The outer end of a delivery robot's hub motor needs a cover that turns with the wheel, carries its outer bearing and drives the disc of a 4 Nm parking brake. Distances run outward from the tyre's mid-plane: the rim ends at 20 with a 120 mm bore and M4 threads on a 134 mm circle, six of them; the 15 × 32 × 9 mm bearing sits from 15 to 24; the brake disc lies from 16.5 to 19, with two flats 39.1 mm apart in its bore. Coils reach 17 between radii of 38 and 49 mm, and the brake's body reaches 21 inside 36.5 mm, round a recess in its middle that is 49 mm across and has its floor at 14. The tyre, with a 150 mm seat, must not creep off outward, and nothing may pass 29.5. Rain and kerb hits of 760 N at the mid-plane are normal; 4,000 a year.

The bearing has to run true to the rim, so spigot and bearing seat are turned in one chucking on a forged 6061-T6 blank. Forging gives the dished shape with little to machine, and the alloy takes the kerb load. The spigot is turned to 120 g6, which is 119.97 to 119.99 mm. In the rim's 120 mm bore it has 0.03 mm of play at most, so the bearing sits within 0.02 mm of centre, plus half of whatever the bore is over size. A spigot of 119.9 mm would go in more easily, but its 0.1 mm of play would let the bearing sit 0.05 mm off.

The dish steps round what lies inside: its inner face is at 18.5 mm over the coils and 22 mm over the brake. A boss in the middle holds the bearing, in a bore 0.025 mm under size. Two flats milled on this boss, 39 mm apart, turn the brake disc and still leave 3.5 mm of wall round the bearing.

A groove in the spigot takes an O-ring of 1.5 mm cord in 1.2 mm of depth, a squeeze of 20 %. The flange is 3 mm thick under the six screws. Its edge reaches 158 mm across and so forms the tyre's outer flange. The cover ends at 27.5 mm, inside the limit.

CAD program (FreeCAD, mm):

```python
"""Motor cover."""

import math
import FreeCAD as App
import Part
from FreeCAD import Vector

SEAT_R = 75
LIP_R = 79
SEAT_HALF = 20
COVER_PCD = 134
COVER_SCREWS = 6
ROTOR_R = 60
OUTBOARD = (15, 32, 9)
OUTBOARD_Z = 15
BRAKE_END = 21
BRAKE_DISC_R = 33
COVER_BOSS_R = 22.3
COVER_FLAT = 19.5
BEARING_PRESS = (0.035, 0.025)  # for bearings with C3 clearance; the aluminium seats stay tight to 80 C

ORIGIN = Vector(0, 0, 0)
AXIS_Z = Vector(0, 0, 1)


def polar(r, angle, about=(0, 0)):
    return about[0] + r * math.cos(math.radians(angle)), about[1] + r * math.sin(math.radians(angle))


def half_section(points):
    """The (r, z) outline of a round piece; a third number rounds that corner."""
    corners = [Vector(p[0], 0, p[1]) for p in points]
    bends = []  # the start, middle and end of each corner
    for i, p in enumerate(points):
        corner = corners[i]
        if len(p) == 2:
            bends.append((corner, corner, corner))
            continue
        radius = p[2]
        back = (corners[i - 1] - corner).normalize()
        ahead = (corners[(i + 1) % len(corners)] - corner).normalize()
        half = back.getAngle(ahead) / 2
        setback = radius / math.tan(half)
        middle = corner + (back + ahead).normalize() * (radius / math.sin(half) - radius)
        bends.append((corner + back * setback, middle, corner + ahead * setback))
    edges = []
    for i, (start, middle, end) in enumerate(bends):
        edges.append(Part.LineSegment(bends[i - 1][2], start).toShape())
        if len(points[i]) > 2:
            edges.append(Part.Arc(start, middle, end).toShape())
    return Part.Face(Part.Wire(edges))


def revolved(points):
    return half_section(points).revolve(ORIGIN, AXIS_Z, 360)


def block(x, y, z):
    return Part.makeBox(x[1] - x[0], y[1] - y[0], z[1] - z[0], Vector(x[0], y[0], z[0]))


def ring(bore, d, z0, z1):
    return revolved([(bore / 2, z0), (d / 2, z0), (d / 2, z1), (bore / 2, z1)])


COVER_HOLES = [Vector(*polar(COVER_PCD / 2, k * 360 / COVER_SCREWS), SEAT_HALF - 1) for k in range(COVER_SCREWS)]


def round_solid(profile):
    """A solid of revolution inside the (r, z) profile."""
    return revolved([(0, profile[0][1]), *profile, (0, profile[-1][1])])


OUTBOARD_R = (OUTBOARD[1] - BEARING_PRESS[1]) / 2
COVER_SPIGOT = [(ROTOR_R - 0.7, 14), (ROTOR_R - 0.01, 14.8), (ROTOR_R - 0.01, SEAT_HALF), (LIP_R + 1, SEAT_HALF)]  # 120 g6, which centres the bearing in the rim
COVER_BORE = [(OUTBOARD_R + 0.5, OUTBOARD_Z), (OUTBOARD_R, OUTBOARD_Z + 0.5), (OUTBOARD_R, 24), (12.5, 24), (12.5, 25)]
O_RING_Z = 17
O_GROOVE = (58.8, 2)


def cover_forging():
    return revolved([(0, 22), (14.1, 22, 2), (14.7, OUTBOARD_Z, 1.5), (COVER_BOSS_R, OUTBOARD_Z, 1.5), (COVER_BOSS_R + 0.6, 22, 1.5), (42, 22, 3), (46, 18.5, 3), (55, 18.5, 1.5),
                     (55.4, 14, 1.5), (ROTOR_R + 1.2, 14, 1.5), (ROTOR_R + 1.5, 18, 1.5), (LIP_R, 18), (LIP_R - 0.5, 26.5, 1.5), (SEAT_R, 26.5, 1.5), (SEAT_R - 1.5, 23, 2),
                     (48, 23, 1), (47.7, 27.5, 1.5), (0, 27.5)])


def make_motor_cover():
    cover = cover_forging()
    cover = cover.cut(revolved([*COVER_SPIGOT, (LIP_R + 1, 14)]))
    cover = cover.cut(ring(2 * O_GROOVE[0], 2 * SEAT_R, O_RING_Z - O_GROOVE[1] / 2, O_RING_Z + O_GROOVE[1] / 2))
    cover = cover.cut(round_solid(COVER_BORE))
    for angle in (0, 180):  # two flats turn the brake's disc
        flat = block((COVER_FLAT, BRAKE_DISC_R), (-COVER_BOSS_R, COVER_BOSS_R), (OUTBOARD_Z, BRAKE_END))
        cover = cover.cut(flat.rotated(ORIGIN, AXIS_Z, angle))
    for hole in COVER_HOLES:
        cover = cover.cut(Part.makeCylinder(2.25, 5, hole))
    return cover.removeSplitter()


result = make_motor_cover()
Part.show(result)
```
